- Fixed axle of one free-running roller in an omnidirectional wheel. 960 a year.
- Datum: the roller's middle. Needle bearings for a 17 mm shaft lie from 47.4 to 75.4 mm on each side, and their needles run directly on the axle.
- A spacer ring fills the last 9 mm at each end. The rings lie in saddles whose end faces are 169 mm apart.
- Behind each end face is 12 mm of steel with a 9 mm hole on the axis, through which the axle is held.
- The roller carries up to 8.8 kN on a slow-moving carrier. The load wanders from one end of the roller to the other.
- Greased and sealed, on a dusty floor.

Needles need a hard, ground track, while the ends need threads that don't crack. Case-hardening 16MnCr5 gives both, with the threads stopped off. The axle is turned, hardened and ground to 17 mm.

The saddle supports it about 21.6 mm outside the middle of the bearing. With the load at the roller's middle, each end takes 4.4 kN and bending is about 200 MPa. With the load at one end of the roller, 80 mm from its middle, the saddle there takes 8.6 kN and bending rises to about 400 MPa, counting the thread's drilled hole. The steel's tough core has to carry that.

The axle is 169 mm long, so its ends meet the saddles' end faces. Each end is tapped M8, 21 mm deep. An M8 x 30 screw passes 12 mm of steel and reaches 18 mm in, so it clamps before it bottoms. Chamfers of 0.5 mm lead the bearings on.

CAD program (CadQuery, mm):

```python
"""Roller axle."""

import cadquery as cq

ROLLER_AXLE_D, ROLLER_AXLE_L, ROLLER_TAP = 17, 169, 21
SIDES = ("<Z", ">Z")

result = (
    cq.Workplane("XY")
    .circle(ROLLER_AXLE_D / 2)
    .extrude(ROLLER_AXLE_L / 2, both=True)
    .faces("<Z or >Z")
    .edges()
    .chamfer(0.5)
)
for s in SIDES:
    result = result.faces(s).workplane(origin=(0, 0, 0)).hole(8, ROLLER_TAP)
    result = result.faces(s).workplane(origin=(0, 0, 0)).hole(6.8, ROLLER_TAP + 4)
```
